Batteries and controller at the nose of a hire robot need a guard on each side, 165 mm from the centreline, that survives gateposts and a 500 N pull by hand anywhere. With x to the rear from midway between the legs' pivots and z from the ground, it starts under a foot plate (underside z = 383, x = -576 to -488) and ends on a 22 mm cross bar at x = -143, z = 550; between them it passes round the controller (x = -643 to -457, up to z = 650) and the packs' side outline (-497, 783), (-368, 854), (-244, 630), (-373, 559), whose upper edge may stand 10 mm proud of it, stays behind a 22 mm bumper bar at x = -748, z = 496, and ahead of the tank's wide part, which begins on a line from (-139, 850) to (-28, 650). A low bar at (-674, 416) and two hoops, at (-751, 618) and (-318, 860), are welded between it and its twin on the other side. It lives outdoors; 1,000 are needed a year.

A single bent tube runs round everything and leaves only its ends to join to the frame. I take 22 x 2 mm S235, which bends and welds easily. Bare, it would rust outdoors, so it is painted after welding, and a plug shuts its open front end.

The frame holds the tube only at its ends, so its corners give under a pull. Pulled sideways with 500 N at the top of the slope, 355 mm from the line through both ends, it must pass on 500 × 0.355 = 178 N m. On one end alone that would be 308 MPa on a section modulus of 577 mm³, more than the 235 at which S235 yields. The low bar and the hoops give half of it to the twin, which leaves 89 N m, and 154 MPa even if one end took it all. In the tube's own plane, clamped at the foot plate and hinged on the cross bar, the worst pull is forward and down at the nose bend: 98 N m at the plate's front edge, and 170 MPa.

All five bends have a 45 mm radius, about twice the diameter, so one bending die serves. From the foot plate the tube runs forward, climbs behind the bumper bar, then follows the packs' slope of 29 degrees. It levels off above them, drops parallel to the tank's front and turns in to the cross bar.

With the bumper bar at x = -748, its front is at -759. Above it the nose bend reaches x = -775, 16 mm further forward, and the hoop welded on there leans forward to x = -796, so an upright gatepost meets hoop or tube first. The tube alone can't cure that: its centreline passes through the hoop's place at x = -751, so its front comes to -762 at best, and the hoop still leans out ahead. I therefore ask the bumper's designer to move the bar 45 mm forward, to x = -793, on longer stays. That puts its front at -804, 8 mm ahead of the hoop and 29 mm ahead of the tube, which is drawn for the bar in that place.

The front end is cut square and lies along the foot plate for its weld. The rear end is notched to sit on the cross bar.

CAD program (FreeCAD, mm):

```python
"""Side tube. x and z are as in the brief; y = 0 is the tube's own middle plane, 165 mm from the centreline."""

from math import cos, degrees, radians, sin, tan

import FreeCAD as App
import Part
from FreeCAD import Vector

RAIL_Z = 461
RAIL_H = 144
RAIL_TOP = RAIL_Z + RAIL_H / 2
RAIL_BOTTOM = RAIL_Z - RAIL_H / 2
FOOT_X = -143
SKID_END = -470
FOOT_T = 6
SLOPE, NOSE_X, NOSE_Z = 29, -780, 604
TUBE_D, TUBE_WALL, TUBE_R = 22, 2, 45
SLOPE_L, SHOULDER_X, KNEE, CHIN_X = 555, -209, (-85, 657), -650
SKID_Z = RAIL_BOTTOM - FOOT_T - TUBE_D / 2
REAR_BAR_Z = RAIL_TOP + FOOT_T + TUBE_D / 2


def ring(at, way, d, wall):
    outer = Part.Face(Part.Wire(Part.makeCircle(d / 2, at, way)))
    inner = Part.Face(Part.Wire(Part.makeCircle(d / 2 - wall, at, way)))
    return outer.cut(inner).Faces[0]


def tube(points, d, wall, radius):
    """A tube along straight runs between points, bent to one radius."""
    here, parts = points[0], []
    for corner, after in zip(points[1:], points[2:] + [None]):
        way = (corner - here).normalize()
        if after is None:
            parts.append(ring(here, way, d, wall).extrude(corner - here))
            break
        onward = (after - corner).normalize()
        turn = way.getAngle(onward)
        setback = radius * tan(turn / 2)
        stop = corner - way * setback
        parts.append(ring(here, way, d, wall).extrude(stop - here))
        normal = way.cross(onward).normalize()
        centre = stop + normal.cross(way) * radius
        parts.append(ring(stop, way, d, wall).revolve(centre, normal, degrees(turn)))
        here = corner + onward * setback
    return parts[0].multiFuse(parts[1:])


def cope(centre, along, d, reach=40):
    """The notch with which a tube's end sits on another tube."""
    return Part.makeCylinder(d / 2, 2 * reach, centre - along * reach, along)


NOSE = Vector(NOSE_X, 0, NOSE_Z)
ACROSS, SHORT_OF_AXIS = Vector(0, 1, 0), 5
CAGE_TOP = NOSE + Vector(cos(radians(SLOPE)), 0, sin(radians(SLOPE))) * SLOPE_L


def short_of(end, before, by=SHORT_OF_AXIS):
    return end + (before - end).normalize() * by


knee, foot = Vector(KNEE[0], 0, KNEE[1]), Vector(FOOT_X, 0, REAR_BAR_Z)
points = [
    Vector(SKID_END, 0, SKID_Z),
    Vector(CHIN_X, 0, SKID_Z),
    NOSE,
    CAGE_TOP,
    Vector(SHOULDER_X, 0, CAGE_TOP.z),
    knee,
    short_of(foot, knee),
]

piece = tube(points, TUBE_D, TUBE_WALL, TUBE_R)
piece = piece.cut(cope(foot, ACROSS, TUBE_D, 15))

result = piece
Part.show(result)
```
